Exhaust gas at around 500 °C has to get from a diesel's turbocharger, whose outlet bore is 58 mm and points straight up, to a level bellows under the enclosure's roof. Taking the lower mouth of the 65 mm long socket on the turbocharger as zero, the pipe enters that socket's upper 30 mm, bored 63.6 mm, and ends in the bellows' 63.5 mm cuff, which is 30 mm deep and has its mouth 277 mm up, 270 mm toward the radiator and 230 mm to the side, with its axis running toward the radiator. An air cleaner of 204 mm diameter stands 308 mm toward the radiator with its top at 257 mm, the roof's foam begins at 413 mm, and the pipe wears a 15 mm blanket; 1,200 a year.

Two bends in one tube reach the bellows: 90° from upright to level, then 57° in the level plane to line up with the cuff. The slanting run between them passes beside the air cleaner. A run straight over it would not clear, because the blanket's underside is at 230 mm and the cleaner's top at 257.

I take 63.5 mm tube of 304 stainless, which stands the heat without a coating, and bend it over a mandrel. Both bends have a 95 mm radius, 1.5 times the diameter, so one set of tools makes them.

The wall is 2.5 mm. The outside of a bend stretches by 31.75/95, or a third, and thins to about 1.9 mm. The bore is 58.5 mm, so the gas meets no step down from the 58 mm outlet.

The tube laps 30 mm into the socket and 28 mm into the cuff, ending 2 mm short of the bellows' waves. Over the blanket, 89 mm remain to the foam.

The part in build123d (millimetres):

```python
"""Exhaust elbow. The origin is the middle of the tube's lower end, 35 mm above the socket's lower mouth; z points up and -x toward the radiator."""

from build123d import *

X = Vector(1, 0, 0)
Z = Vector(0, 0, 1)
CUT = Mode.SUBTRACT
ENGINE_X, CRANK_Z = 390, 900
TURBO_Y = -150
TURBO_Z = 450
STACK_X = 400
EXHAUST_D = 63.5
EXHAUST_Y = 80
EXHAUST_WALL = 2.5
EXHAUST_BEND = 95
EXHAUST_LAP = 28
BELLOWS_X = 160
BELLOWS_CUFF = 30
WAVES = 30
WAVE_PITCH = 10
BELLOWS_L = 2 * BELLOWS_CUFF + WAVES * WAVE_PITCH
SILENCER_Z = 1715


def seat(at, out, along=None):
    """A place whose z points along out, and whose x along along."""
    return Plane(origin=at, x_dir=along, z_dir=out).location


ENGINE = Pos(ENGINE_X, 0, CRANK_Z)
TURBINE_OUTLET, BELLOWS = ENGINE * Pos(STACK_X, TURBO_Y, TURBO_Z + 88), seat((BELLOWS_X, EXHAUST_Y, SILENCER_Z), X, -Z)
EXHAUST_ELBOW = [TURBINE_OUTLET.position + Z * 35, (ENGINE_X + STACK_X, TURBO_Y, SILENCER_Z), (640, EXHAUST_Y, SILENCER_Z), BELLOWS.position + X * (BELLOWS_L - EXHAUST_LAP)]


def pipe(path, d, bore, r):
    with BuildLine() as line:
        FilletPolyline(*path, radius=r) if len(path) > 2 else Line(*path)
    with BuildSketch(Plane(origin=path[0], z_dir=Vector(path[1]) - Vector(path[0]))) as section:
        Circle(d / 2)
        if bore:
            Circle(bore / 2, mode=CUT)
    sweep(section.sketch, line.wire())


path = EXHAUST_ELBOW
d = EXHAUST_D
bore = EXHAUST_D - 2 * EXHAUST_WALL
r = EXHAUST_BEND

with BuildPart() as part:
    pipe([Vector(p) - Vector(path[0]) for p in path], d, bore, r)

result = part.part
```
